Inside a watch hand remover, a sprung plunger has to follow two feet as they slide down. This part hangs between the feet and carries the plunger on the centre line. The datum is the level of the two studs.

- Studs: one on each side, with a 1.6 mm round neck that is staked out to fill its hole, under a 3.6 mm head on the side of the centre line. The part's outer face seats on the stud's collar, 3.27 mm from the centre line and 0.2 mm off the jaw's arm, leaning outward 3.2° going down.
- The part must not turn on the studs.
- Plunger wire: 0.8 mm, free to slide. A flat on it, 1.5 mm wide, rests on the part 10 mm up.
- Coil: 1.8 mm outside, pushing up from below with at most about 1.2 N, when the plunger is pushed right up and the feet are out.
- Motion: 2.8 mm down with the feet. Each stud also moves in by about 1.2 mm as the jaws shut; this must take well under the 1 N that bends an arm.
- 20,000 a year.

Softness decides this part. Each leg is about 8 mm long and must give 1.2 mm. In stainless 301 spring strip 0.08 mm thick and 3.8 mm wide, 3EIδ/L³ gives 0.2 N for a free end; with the end held by the stud I expect about 0.4 N. Stiffness goes with thickness cubed, so 0.2 mm strip would need over 3 N even with free ends, more than the arm itself.

The strip is blanked, pierced and folded into a narrow V. Its top is 3.0 mm wide between the fold corners, which leaves about 2 mm flat, enough for the 1.8 mm coil. The 0.9 mm hole there guides the wire but stops its flat. All folds have a 0.6 mm inside radius, over 7 thicknesses.

Each leg ends in a rounded eye with a 1.75 mm square hole. The 1.6 mm neck enters easily, and once staked into the corners it can't turn.

The model, in CadQuery:

```python
"""Yoke. The origin is on the centre line, 7 mm below the level of the studs; y points up."""

from math import cos, radians, sin, tan
import cadquery as cq

SPACER_T = 1.0
ARM_T = 0.8
ROOT_Y = 60.0
SPLAY = 3.2
STUD_Y = 7.0
STUD_NECK_D, EYE_PLAY, EYE_R = 1.6, 0.15, 0.5  # a neck centres the yoke's square eye, and fills it when staked
SLIDE_PLAY = 0.2
YOKE_T, YOKE_W, YOKE_R = 0.08, 3.8, 0.6
YOKE_Y, YOKE_TOP_W, YOKE_KNEE = 17.0, 3.0, 2.2
YOKE_HOLE = 0.9
STUD_AT = cq.Location(
    cq.Vector(SPACER_T / 2 + (ROOT_Y - STUD_Y) * tan(radians(SPLAY)) + ARM_T / cos(radians(SPLAY)), STUD_Y, 0),
    cq.Vector(0, 0, 1),
    SPLAY,
)
UNDER_HEAD = ARM_T + SLIDE_PLAY + YOKE_T
EYE_W = STUD_NECK_D + EYE_PLAY


def on_arm(out, up):
    """A point beside the right arm: out from its outer face, and up along it from the stud."""
    return cq.Vector(*(STUD_AT * cq.Location(cq.Vector(out, up, 0))).toTuple()[0])


def heading(angle):
    return cq.Vector(cos(radians(angle)), sin(radians(angle)), 0)


YOKE_OUT = YOKE_T / 2 - UNDER_HEAD
# the legs are drawn long, and cut to their round ends below
yoke_leg = [cq.Vector(YOKE_TOP_W / 2, YOKE_Y, 0), on_arm(YOKE_OUT, YOKE_KNEE), on_arm(YOKE_OUT, -YOKE_W)]
YOKE_LINE = [cq.Vector(-p.x, p.y, 0) for p in reversed(yoke_leg)] + yoke_leg


def beside(line, out):
    """A line moved sideways, to its left."""
    sides = [cq.Vector(0, 0, 1).cross((b - a).normalized()) for a, b in zip(line, line[1:])]
    return [
        p + (m + n) * (out / (1 + m.dot(n)))
        for p, m, n in zip(line, sides[:1] + sides, sides + sides[-1:])
    ]


def bent_block(out, r):
    """The block under the yoke's middle line moved out, with its bends rounded."""
    return (
        cq.Workplane("XY", origin=(0, 0, -YOKE_W / 2))
        .polyline([(p.x, p.y) for p in beside(YOKE_LINE, out)])
        .close()
        .extrude(YOKE_W)
        .edges("|Z")
        .filter(lambda e: e.Center().y > STUD_Y)
        .fillet(r)
    )


def arm_plane(out):
    return cq.Plane(origin=on_arm(out, 0), xDir=heading(90 + SPLAY), normal=heading(SPLAY))


yoke = bent_block(YOKE_T / 2, YOKE_R + YOKE_T).cut(bent_block(-YOKE_T / 2, YOKE_R))

# each leg ends in a square eye, which can't turn on its stud
leg_end = (
    cq.Workplane(arm_plane(YOKE_OUT))
    .moveTo(0, -YOKE_W / 2)
    .threePointArc((-YOKE_W / 2, 0), (0, YOKE_W / 2))
    .lineTo(-2 * YOKE_W, YOKE_W / 2)
    .lineTo(-2 * YOKE_W, -YOKE_W / 2)
    .close()
    .extrude(YOKE_T, both=True)
)
eye = (
    cq.Workplane(arm_plane(YOKE_OUT))
    .placeSketch(cq.Sketch().rect(EYE_W, EYE_W).vertices().fillet(EYE_R))
    .extrude(YOKE_T, both=True)
)
for tool in (leg_end, eye):
    yoke = yoke.cut(tool).cut(tool.mirror("YZ"))

hole = cq.Workplane("XZ", origin=(0, YOKE_Y, 0)).circle(YOKE_HOLE / 2).extrude(YOKE_T, both=True)
yoke = yoke.cut(hole)

result = yoke
```
